This lever stands in front of a model engine's frame and passes the piston's motion up to the crank. It is locked on a 2.99 mm rocking shaft that has a flat 0.3 mm deep and 3.2 mm long, facing at 90° to the lever's length. A 19.5 mm arm on the same shaft drives the piston, which needs a stroke of about 10.3 mm from a 9.5 mm crank. The crankshaft lies 31.3 mm to one side of the rocking shaft and 37 mm above it, and the connecting rod is 32 mm between centres. The crank is 4.76 mm thick and shares the lever's rear plane, and the rod runs in front of both. At the lever's top an M2.5 × 8 screw holds the rod's pivot and has 3.7 mm left for the lever. Visitors may push the top backward with 30 N. Annual need: 1,000, polished for show.

The stroke fixes the length: 2 × 9.5 × 19.5 / 10.3 gives 36 mm between centres. With the rod and shafts as placed, the lever then stands upright at mid-swing.

It is laser-cut from 4.76 mm aluminium plate, the crank's thickness, so the rod runs true across both. The holes are then finished, and the lever is polished and anodised gold. A flat outline needs no tooling.

The hub is 9 mm across, tapering to a 4 mm neck and a 5.2 mm boss. A push of 30 N gives 1,080 N mm at the hub. There the 3 mm bore and the screw hole leave a section modulus of about 21 mm³, so the stress is 51 MPa against a yield of 276 MPa.

An M2.5 thread enters the hub's side at 90° to the lever, in line with the shaft's flat. The boss is tapped M2.5 right through, so the pivot screw gets its full 3.7 mm of thread.

The part in FreeCAD (millimetres):

```python
"""Power lever."""

from math import acos, cos, degrees, radians, sin
import FreeCAD as App
import Part
from FreeCAD import Vector

PLATE = 4.76
POWER_LEVER_L = 36
HUB_R, NECK_R, BOSS_R, BLEND_R = 4.5, 2, 2.6, 1.5
ROCK_D = 3


def polar(start, length, angle):
    return start[0] + length * cos(radians(angle)), start[1] + length * sin(radians(angle))


def set_screw_hole(d, angle, length):
    way = Vector(*polar((0, 0), 1, angle), 0)
    return Part.makeCylinder(d / 2, length, Vector(0, 0, PLATE / 2), way)


def lever_blank(length, boss_r):
    """A hub at the origin, tapering along +x to a round boss."""
    lean = degrees(acos((HUB_R - NECK_R) / length))
    x0, y0 = polar((0, 0), HUB_R, lean)
    # where the tapering side meets the boss
    x1, y1 = polar((length, 0), boss_r, lean + degrees(acos(NECK_R / boss_r)))
    outline = Part.Wire([
        Part.Arc(Vector(x0, y0, 0), Vector(-HUB_R, 0, 0), Vector(x0, -y0, 0)).toShape(),
        Part.LineSegment(Vector(x0, -y0, 0), Vector(x1, -y1, 0)).toShape(),
        Part.Arc(Vector(x1, -y1, 0), Vector(length + boss_r, 0, 0), Vector(x1, y1, 0)).toShape(),
        Part.LineSegment(Vector(x1, y1, 0), Vector(x0, y0, 0)).toShape(),
    ])
    blank = Part.Face(outline).extrude(Vector(0, 0, PLATE))
    # upright edges between the sides and the boss
    corners = [
        e for e in blank.Edges
        if e.BoundBox.ZLength > PLATE / 2 and e.CenterOfMass.x > length / 2
    ]
    return blank.makeFillet(BLEND_R, corners)


length = POWER_LEVER_L
hole = ROCK_D
screw_angle = 90

result = (
    lever_blank(length, BOSS_R)
    .cut(Part.makeCylinder(hole / 2, PLATE))
    .cut(Part.makeCylinder(2.5 / 2, PLATE, Vector(length, 0, 0)))
    .cut(set_screw_hole(2.5, screw_angle, HUB_R + 1))
)
Part.show(result)
```
